Housing and cylinder of a pneumatic gripper on a robot wrist. Z runs forward from the rear face, X along the finger travel.

- Wrist: pilot 52 x 2; four M6, 12 deep, at X ±26, Y ±17, or M5 bolts from the front; pins 4 x 3 at Y ±31.
- Cap, 51.9 diameter, Z 5 to 11; DIN 472 ring, size 51, behind it.
- Piston, 49.6, Z 11 to 23, moves 6.26 forward. Its seal, 51.2 on the piston before the bore squeezes it, runs in a 50 bore from Z 13.2. Its front hollow, 24 wide, bottoms at Z 17.5.
- Rod 13.94, side load 1,180 N; U-cup 14 x 18 x 2.8.
- Wedge head 28 x 11, up to Z 50.3.
- T-shaped fingers: flange 18 x 9 from Z 37.5, neck 10.
- Cover 43 x 1.2, two M3 screws at (∓12, ±12).
- Two M5 air ports, 0.6 MPa.
- Two magnetic switches: grooves 5.2/6.4 wide, 6 deep.
- Low mass; 2,000 a year.

The switches must sense a magnet through the wall and mass counts, so I use 6061-T6. An extrusion brings both switch grooves. The rest is turned and milled, then hard anodised, because the fingers and rod slide directly on it.

The rod's guide is a 23 mm boss that reaches back to Z 23.8 inside the piston's hollow, and its end stops the piston. Its land is 8.3 mm long: 1,180 / (14 × 8.3) = 10 MPa on average.

The bore's mouth is 51.5 mm wide, so the unsqueezed seal passes the ring groove and the air drilling untouched. A 20 degree taper then squeezes it into the 50 mm bore.

The T-slot is 18.5 by 9.05 mm, so the flange guides vertically and the neck sideways. Each bolt place is one 5.1 mm drilling, tapped M6 from the rear, with an open seat for the M5 head in front. The ring groove, 54 mm across, leaves 1.06 mm to the M6 threads.

CAD program (FreeCAD, mm):

```python
"""Body."""

import FreeCAD as App
import Part
from FreeCAD import Vector
from math import atan2, cos, degrees, radians, sin, tan

edge = 0.3  # usual lead-in and edge break
coat_room = 0.05  # added to slots, H9 holes and the piston's room, for the anodic coat and the cutter's scatter
drill_point = 140
body_d, body_l = 70, 52
rim_w, rim_l = 3.5, 2  # front chamfer
switch_angles = (-32, 32)  # grooves for slide-in solid-state switches, from Y
switch_depth, switch_w, switch_mouth, switch_lip = 6, 6.4, 5.2, 2
switch_floor_r, switch_lip_r = 0.4, 0.25
mount_x, mount_y = 52, 34
mount_hole, mount_seat_w, mount_seat_depth, mount_seat_chamfer = 5.1, 9.5, 12, 0.5  # for ISO 4762 M5 bolts from the front
mount_sink_d, mount_sink_angle = 5.7, 118
mount_thread, mount_thread_depth = 6, 13.5  # M6 from the rear, for bolts 12 deep
dowel_d, dowel_depth, dowel_r, dowel_slot_l = 4, 4, 31, 6  # H9 hole and slot for ISO 2338 pins
bore_d, bore_end = 50, 31
recess_d = 52  # H9 centring recess for a pilot 2 long; it runs on as the cap's seat
ring_groove_d, ring_groove_w = 54, 2.15  # DIN 472 groove of size 51, which leaves 1 of wall to threads and slot
ring_z = 3  # DIN 472's edge margin of three groove depths
gasket_lead, gasket_lead_l = 0.4, 0.7  # 30 degree lead-ins for the cap gasket, at the recess and after the ring groove
shoulder_z = 8.8  # a cone that stops the cap
mouth_room, mouth_end = 0.3, 11  # over the piston seal as stretched on its piston, until past the rear air passage
lead_angle = 20  # of the taper that then squeezes the seal into the bore
rod_d = 14
guide_d = 23  # a boss on the dividing wall; its land of 8 takes the wedge's side load when one jaw grips first
rod_groove_d, rod_groove_w = 18, 3.15  # half open toward the piston, so that the rod seal is pushed straight in
ledge_d, ledge_l, ledge_lead, ledge_lead_l = 17, 1.5, 0.7, 1.2  # the seal snaps behind this ledge, over a 30 degree lead-in
ports = ((20, 9), (-20, 29))  # angle from -Y and place along Z: opening, closing
port_thread, port_thread_depth, port_core, port_depth = 5, 5.5, 4.2, 7  # M5 x 0.8 air ports
port_face_d, port_face_depth = 10.5, 0.6
vent_d, vent_offset = 1.5, 1  # set forward to pass the cap and the piston's rim
stroke = 6  # of each finger
finger_z = 37.5
finger_h = 17.5
neck_w, flange_w, flange_t = 10, 18, 9  # neck h9
flange_gap = 0.25
slot_relief = 0.5
wedge_angle = 45  # from the axis
rib_w = 11
rib_lead = 0.5  # lead-in at the foot of each rib and at the mouth of the pocket
rib_gap = 0.3  # to each side, in the hook and in the pocket
wedge_play = 0.15
pocket_l, pocket_r, pocket_d = 33, 4.5, 15  # its flanks clock the cam before the ribs reach the fingers
hub_l = 6.5
seal_groove_d = 41
cap_l = 6
cover_seat_d, cover_seat_depth = 43.5, 1.3
screw_circle, screw_angle = 34, 135
screw_d = 3
screw_hole = 4.2
screw_thread_depth = 6
screw_core = 2.5
screw_core_depth = 7.5
piston_seal_crush = 0.3
ring_t = 2
lost_motion = wedge_play / cos(radians(wedge_angle))  # the ribs cross their play before the fingers follow
finger_travel = stroke + coat_room
piston_stroke = round((finger_travel + lost_motion) / tan(radians(wedge_angle)), 2)
cap_z = ring_z + ring_t
piston_z = cap_z + cap_l
guide_z = piston_z + hub_l + piston_stroke
rod_groove_z = guide_z + ledge_l
piston_seal_h = (bore_d - seal_groove_d) / 2 + 2 * piston_seal_crush
mouth_d = seal_groove_d + 2 * piston_seal_h + mouth_room
lead_end = mouth_end + (mouth_d - bore_d) / 2 / tan(radians(lead_angle))
seat_d = recess_d + coat_room
dowel_hole = dowel_d + coat_room
shoulder_end = shoulder_z + (seat_d - mouth_d) / 2
hook_w = rib_w + 2 * rib_gap
slot_floor = finger_z - slot_relief
cover_z = body_l - cover_seat_depth
mount_places = [(sx * mount_x / 2, sy * mount_y / 2) for sx, sy in ((1, 1), (-1, 1), (-1, -1), (1, -1))]
screw_places = [(s * screw_circle / 2 * cos(radians(screw_angle)), s * screw_circle / 2 * sin(radians(screw_angle))) for s in (1, -1)]
ORIGIN, X, Z = Vector(0, 0, 0), Vector(1, 0, 0), Vector(0, 0, 1)


def port_placement(angle, z):
    """A port's spot face: its Z points out of the body, its Y toward the fingers."""
    a, r = radians(angle), body_d / 2 - port_face_depth
    turn = App.Rotation(Vector(cos(a), sin(a), 0), Vector(0, 0, 1), Vector(sin(a), -cos(a), 0), "ZXY")
    return App.Placement(Vector(r * sin(a), -r * cos(a), z), turn)


def polygon_face(points):
    """A flat face with these corners."""
    return Part.Face(Part.makePolygon(points + points[:1]))


def revolved(points):
    """A closed profile of (radius, z), revolved about Z."""
    return polygon_face([Vector(x, 0, z) for x, z in points]).revolve(ORIGIN, Z, 360)


def slot_wire(length, width, z):
    """The outline of a slot along X, with its length between the end centres."""
    a, b = length / 2, width / 2
    return Part.Wire([
        Part.LineSegment(Vector(-a, -b, z), Vector(a, -b, z)).toShape(),
        Part.Arc(Vector(a, -b, z), Vector(a + b, 0, z), Vector(a, b, z)).toShape(),
        Part.LineSegment(Vector(a, b, z), Vector(-a, b, z)).toShape(),
        Part.Arc(Vector(-a, b, z), Vector(-a - b, 0, z), Vector(-a, -b, z)).toShape()])


def tapped_hole(thread, depth, core, core_depth, mouth=None, pointed=True):
    """The room of a countersunk tapped hole that enters at z = 0 and runs to -Z."""
    mouth = mouth or thread + 2 * edge
    tip = core / 2 / tan(radians(drill_point / 2)) if pointed else 0
    return revolved([(0, 0), (mouth / 2, 0), (thread / 2, (thread - mouth) / 2), (thread / 2, -depth),
                     (core / 2, -depth), (core / 2, -core_depth), (0, -core_depth - tip)])


def switch_groove():
    """The room of a switch groove, at +Y."""
    floor, lip = body_d / 2 - switch_depth, body_d / 2 - switch_lip
    top = floor + 2 * switch_depth
    half = [(switch_w / 2, floor), (switch_w / 2, lip), (switch_mouth / 2, lip), (switch_mouth / 2, top)]
    outline = half + [(-x, y) for x, y in reversed(half)]
    groove = polygon_face([Vector(x, y, 0) for x, y in outline]).extrude(Vector(0, 0, body_l))
    for y, radius in ((lip, switch_lip_r), (floor, switch_floor_r)):
        corners = [e for e in groove.Edges if e.BoundBox.ZLength > body_l / 2 and abs(e.CenterOfMass.y - y) < 1e-4]
        groove = groove.makeFillet(radius, corners)
    return groove


r, seat, bore, rod, guide, ledge = body_d / 2, seat_d / 2, bore_d / 2, rod_d / 2, guide_d / 2, ledge_d / 2
ring_end, rod_groove_end = ring_z + ring_groove_w, rod_groove_z + rod_groove_w
screw_tool = tapped_hole(screw_d, screw_thread_depth, screw_core, screw_core_depth, mouth=screw_hole)
mount_tool = tapped_hole(mount_thread, mount_thread_depth, mount_hole, body_l, pointed=False)
port_tool = tapped_hole(port_thread, port_thread_depth, port_core, port_depth, pointed=False)

body = Part.makeCylinder(r, body_l)
groove = switch_groove()
for angle in switch_angles:
    body = body.cut(groove.rotated(ORIGIN, Z, angle))

# Front and rear chamfers
body = body.cut(revolved([(r - rim_w, body_l), (r + rim_w, body_l - 2 * rim_l), (r + rim_w, body_l)]))
body = body.cut(revolved([(r - edge, 0), (r + edge, 0), (r + edge, 2 * edge)]))

# Recess, ring groove, cap seat, mouth and cylinder bore, which leaves the boss of the rod guide
body = body.cut(revolved([
    (0, 0), (seat + gasket_lead, 0), (seat, gasket_lead_l), (seat, ring_z), (ring_groove_d / 2, ring_z), (ring_groove_d / 2, ring_end),
    (seat + gasket_lead, ring_end), (seat, ring_end + gasket_lead_l), (seat, shoulder_z),
    (mouth_d / 2, shoulder_end), (mouth_d / 2, mouth_end), (bore, lead_end), (bore, bore_end),
    (guide, bore_end), (guide, guide_z), (0, guide_z)]))

# Rod guide, with the seal's ledge and groove ahead of one long land
body = body.cut(revolved([
    (0, guide_z), (ledge + ledge_lead, guide_z), (ledge, guide_z + ledge_lead_l), (ledge, rod_groove_z), (rod_groove_d / 2, rod_groove_z),
    (rod_groove_d / 2, rod_groove_end), (rod, rod_groove_end), (rod, slot_floor - edge), (rod + edge, slot_floor), (0, slot_floor)]))

# Cover seat
body = body.cut(revolved([(0, cover_z), (cover_seat_d / 2, cover_z), (cover_seat_d / 2, body_l - edge),
                          (cover_seat_d / 2 + edge, body_l), (0, body_l)]))

# T-slot and cam pocket
neck, flange = (neck_w + coat_room) / 2, flange_w / 2 + flange_gap
flange_low, flange_high = finger_z - coat_room / 2, finger_z + flange_t + coat_room / 2
half = [(neck, slot_floor), (neck, flange_low), (flange, flange_low), (flange, flange_high),
        (neck + edge, flange_high), (neck, flange_high + edge), (neck, slot_floor + finger_h)]
outline = half + [(-y, z) for y, z in reversed(half)]
body = body.cut(polygon_face([Vector(-body_d, y, z) for y, z in outline]).extrude(Vector(2 * body_d, 0, 0)))
pocket = Part.makeBox(pocket_l, hook_w, finger_h, Vector(-pocket_l / 2, -hook_w / 2, slot_floor))
pocket = pocket.makeFillet(pocket_r, [e for e in pocket.Edges if e.BoundBox.ZLength > finger_h / 2])
body = body.cut(pocket)
body = body.cut(Part.makeCylinder(pocket_d / 2, finger_h, Vector(0, 0, slot_floor)))
lead_l, lead_w, lead_depth = pocket_l - 2 * pocket_r, hook_w + 2 * rib_lead, hook_w / 4
body = body.cut(Part.makeLoft([slot_wire(lead_l, lead_w - 2 * lead_depth, cover_z - lead_depth),
                               slot_wire(lead_l, lead_w, cover_z)], True, True))

# Bolt seats, open to the outside
w = mount_seat_w / 2
seat_outline = Part.Wire([
    Part.Arc(Vector(0, w, 0), Vector(-w, 0, 0), Vector(0, -w, 0)).toShape(),
    Part.LineSegment(Vector(0, -w, 0), Vector(2 * w, -w, 0)).toShape(),
    Part.LineSegment(Vector(2 * w, -w, 0), Vector(2 * w, w, 0)).toShape(),
    Part.LineSegment(Vector(2 * w, w, 0), Vector(0, w, 0)).toShape()])
seat_tool = Part.Face(seat_outline).extrude(Vector(0, 0, mount_seat_depth))
seat_z = body_l - mount_seat_depth
sink_l = mount_sink_d / 2 / tan(radians(mount_sink_angle / 2))
rim_cone_l = mount_seat_chamfer + edge
for x, y in mount_places:
    body = body.cut(seat_tool.rotated(ORIGIN, Z, degrees(atan2(y, x))).translated(Vector(x, y, seat_z)))
    body = body.cut(Part.makeCone(w - edge, w + mount_seat_chamfer, rim_cone_l, Vector(x, y, body_l - rim_cone_l)))
    body = body.cut(Part.makeCone(0, mount_sink_d / 2, sink_l, Vector(x, y, seat_z - sink_l)))

# Mounting threads, dowel hole and locating slot in the rear face
for x, y in mount_places:
    body = body.cut(mount_tool.rotated(ORIGIN, X, 180).translated(Vector(x, y, 0)))
body = body.cut(Part.makeCylinder(dowel_hole / 2, dowel_depth, Vector(0, -dowel_r, 0)))
dowel_slot = Part.Face(slot_wire(dowel_slot_l - dowel_hole, dowel_hole, 0)).extrude(Vector(0, 0, dowel_depth))
body = body.cut(dowel_slot.rotated(ORIGIN, Z, 90).translated(Vector(0, dowel_r, 0)))
body = body.removeSplitter()
dowel_edges = [e for e in body.Edges
               if e.BoundBox.ZMax < 0.01 and e.BoundBox.XMin > -dowel_d and e.BoundBox.XMax < dowel_d]
body = body.makeChamfer(edge, dowel_edges)

# Cover threads
for x, y in screw_places:
    body = body.cut(screw_tool.translated(Vector(x, y, cover_z)))

# Air ports
port_face = Part.makeCylinder(port_face_d / 2, 2 * port_face_depth)
vent = Part.makeCylinder(vent_d / 2, r - bore, Vector(0, vent_offset, bore - r))
for angle, z in ports:
    place = port_placement(angle, z).toMatrix()
    for tool in (port_face, port_tool, vent):
        body = body.cut(tool.transformed(place))

result = body.removeSplitter()
Part.show(result)
```
